Design the shaft of a driven floor wheel. The datum is the wheel's middle, positive toward the chain.

The wheel's hub is 100 mm long with a 42 mm H7 bore and two opposite keyways for 12 × 8 × 90 mm keys. Two spherical roller bearings, 40 × 80 × 28 mm, have their inner faces at ±66 mm. The sprocket's hub runs from 106 to 180 mm, with a 38 mm H7 bore and two opposite keyways for 10 × 8 × 70 mm keys. An M10 screw and washer hold the sprocket on the shaft's end. Loose spacers can be used between hubs and bearings.

The floor pushes up with 7 kN. At the torque peak of 520 N m the chain pulls 5.7 kN at 121.5 mm. The wheel turns at 25 rpm and reverses often, so nothing may work loose. Twelve a year.

Frequent reversing calls for tight seats, so wheel, bearings and sprocket are all pressed on, with keys to carry the torque. The order of assembly then shapes the shaft. A fixed 52 mm collar stands between one bearing and the wheel. From there the diameters only fall toward the chain, 42, 40 and 38 mm, so each hub slides freely until it reaches its own seat.

The weakest section is at the sprocket's keyways, each 5 mm deep, which leave a 28 mm core. Counting that core alone, 520 N m gives 121 MPa in shear. With 38 MPa of bending from the chain, the equivalent stress is about 210 MPa. Hardened and tempered 42CrMo4 has ample reserve.

The shaft is turned with grinding stock, keywayed, heat treated, then ground on its seats. It ends at 179 mm, 1 mm inside the sprocket's hub, so the end washer clamps the hub and not the shaft. Leading edges have 0.5 mm chamfers.

The seats have two fits. The bearings' are drawn 0.015 mm over nominal size, which grips them. But an H7 bore may itself be 0.025 mm over, so on such a seat wheel or sprocket could sit 0.010 mm loose. Their two seats are therefore ground to p6, 0.026 to 0.042 mm over, and drawn at the middle, 0.034 mm. Even the widest bore is then 0.001 mm tight.

A grinding wheel can't reach into a sharp corner, and what it left there would hold wheel or bearing off the collar. So the seat on each side ends in a relief groove against the collar, 2.5 mm wide and 0.3 mm deep. Its corner is rounded by 0.3 mm, which stays below the seat. The torque runs from the wheel toward the chain, so neither groove lies in its path.

The model, in build123d:

```python
"""Axle. Along z; wheel and sprocket are pressed on, each over two keys"""

from build123d import *

WHEEL_W = 100
BEARING_BORE = 40
BEARING_W = 28
BEARING_X = 66
COLLAR_D = 52
WHEEL_SEAT = 42
SPROCKET_SEAT = 38
HUB_X = 106
HUB_END = 180
WHEEL_KEY, SPROCKET_KEY = (12, 8, 90, 5), (10, 8, 70, 5)  # DIN 6885 A, two of each: width, height, length, depth in the shaft
GRIP, HUB_GRIP = 0.015, 0.034  # on the bearings' seats; on those of wheel and sprocket, the middle of p6
RELIEF_W, RELIEF_DEPTH = 2.5, 0.3  # the grooves against the collar, where the grinding wheel runs out
LEAD_IN = 1
CUT = Mode.SUBTRACT


def rod(d, start, end, places=((0, 0),), along="z", mode=Mode.ADD):
    """Cylinders along an axis, in the open part; places are the two other coordinates."""
    mid = (start + end) / 2
    spots = [{"x": (mid, a, b), "y": (a, mid, b), "z": (a, b, mid)}[along] for a, b in places]
    with Locations(*spots):
        Cylinder(d / 2, abs(end - start), rotation={"x": (0, 90, 0), "y": (90, 0, 0), "z": (0, 0, 0)}[along], mode=mode)


def bore(d, start, end, places=((0, 0),), along="z"):
    rod(d, start, end, places, along, CUT)


def axle_steps():
    """(diameter, from, to) along the axle: bearing seat, collar, wheel seat, bearing seat, sprocket seat."""
    end = BEARING_X + BEARING_W
    return [(BEARING_BORE + GRIP, -end, -BEARING_X), (COLLAR_D, -BEARING_X, -WHEEL_W / 2), (WHEEL_SEAT + HUB_GRIP, -WHEEL_W / 2, WHEEL_W / 2 - 1),
            (BEARING_BORE + GRIP, WHEEL_W / 2 - 1, end - 1), (SPROCKET_SEAT + HUB_GRIP, end - 1, HUB_END - 1)]


AXLE_KEYS = [(*key, side) for key in ((WHEEL_KEY, WHEEL_SEAT, 0), (SPROCKET_KEY, SPROCKET_SEAT, (HUB_X + HUB_END) / 2 - 1)) for side in (1, -1)]  # key, seat, place, side


def key_plane(key, d, z, side):
    """The floor of a keyway in the axle."""
    return Plane((side * (d / 2 - key[3]), 0, z), (0, 0, 1), (side, 0, 0))


steps = axle_steps()
with BuildPart() as part:
    for d, start, end in steps:
        rod(d, start, end)
    leading = [(steps[0][0], steps[0][1])] + [(d, end) for d, _, end in steps[2:]]
    chamfer([e for e in part.edges().filter_by(GeomType.CIRCLE) for d, z in leading
             if abs(2 * e.radius - d) < 0.001 and abs(e.arc_center.Z - z) < 0.001], LEAD_IN / 2)
    for d, wall, way in ((steps[0][0], -BEARING_X, -1), (steps[2][0], -WHEEL_W / 2, 1)):  # a relief groove on each side of the collar
        with BuildSketch(Plane.XY.offset(wall)):
            Circle(COLLAR_D / 2)
            Circle(d / 2 - RELIEF_DEPTH, mode=CUT)
        extrude(amount=way * RELIEF_W, mode=CUT)
        fillet([e for e in part.edges().filter_by(GeomType.CIRCLE) if e.radius < d / 2 and abs(e.arc_center.Z - wall) < 0.001], RELIEF_DEPTH)
    for key, *place in AXLE_KEYS:
        w, h, length, _ = key
        with BuildSketch(key_plane(key, *place)):
            SlotOverall(length, w)
        extrude(amount=h, mode=CUT)
    bore(10, steps[-1][2] - 22, steps[-1][2])

result = part.part
```
